Two radio antennas hang outside the body of a spraying drone, one on each side; each needs a small mount, 4,000 a year in all.

The mount goes on a flat part of the plastic shell, 27 mm high, which leans 2° from upright. The shell must not be pierced, and the mount has to come off again if an antenna breaks.

The antenna is a 10 g whip, 110 mm long, that hangs down. At its top is the threaded stem of an SMA connector, 6.35 mm across and 8 mm long, with a nut 8 mm across flats and 2 mm high. The stem goes through the mount from below, and its cable is plugged on from above. The axis stands 14 mm from the shell, so that fingers reach the nut.

Sun, spray mist and rinsing water are daily conditions.

No holes in the shell and a removable mount lead to foam tape. The back is therefore a flat plate, 18 x 26 mm with rounded corners: about 430 mm² of tape for a 10 g antenna, and it fits the 27 mm band.

ASA stands the sun, and it is injection-moulded lying on its back, so the tool opens straight away from the shell. A shelf 14 mm wide stands out from the plate near its lower edge, with 1° of draft. It is 4 mm thick; with the 2 mm nut that takes 6 of the stem's 8 mm and leaves 2 for the cable. That is too little: an SMA plug screws down over about 5.5 mm of thread, so on an 8 mm stem it meets the nut some 3.5 mm before it seats. A thinner shelf is no cure, as only 0.5 mm of it could stay. The antenna's designer is therefore asked for a 12 mm stem (4 + 2 + 5.5 = 11.5 mm), which the shelf and its hole take as they are.

The antenna's hole runs across the draw, so it is drilled, at 6.5 mm, 14 mm from the shell. There the nut's corners stay about 7 mm clear of the 2.5 mm back plate. The back plate also has a 6 mm hole above the shelf.

The model, in FreeCAD:

```python
"""Antenna bracket. Its back is taped to the shell; y is up and z points away from the shell."""

import math

import FreeCAD as App
import Part
from FreeCAD import Vector

ANTENNA_AT = Vector(0, -11.9, 14)
SMA_HOLE = 6.5
Y = Vector(0, 1, 0)
Z = Vector(0, 0, 1)


def tan(degrees):
    return math.tan(math.radians(degrees))


def oblong(x0, x1, y0, y1, z):
    points = [Vector(x0, y0, z), Vector(x1, y0, z), Vector(x1, y1, z), Vector(x0, y1, z)]
    return Part.makePolygon(points + points[:1])


def peg(d, length, at=Vector(0, 0, 0), way=Z):
    """Feature: a round boss or hole from a point along a direction."""
    return Part.makeCylinder(d / 2, length, at, way)


drilled = True

plate = Part.makeBox(18, 26, 2.5, Vector(-9, -13, 0))
corners = [e for e in plate.Edges if e.BoundBox.ZLength > 2]
plate = plate.makeFillet(3, corners)

inset = (21 - 2.5) * tan(1)
wall = Part.makeLoft([
    oblong(-7, 7, -12, -8, 2.5),
    oblong(-7 + inset, 7 - inset, -12 + inset, -8 - inset, 21),
], True, True)

bracket = plate.fuse(wall).removeSplitter()
bracket = bracket.cut(peg(6, 3, Vector(0, 6, 0)))
if drilled:
    bracket = bracket.cut(peg(SMA_HOLE, 5, ANTENNA_AT, Y))

result = bracket
Part.show(result)
```
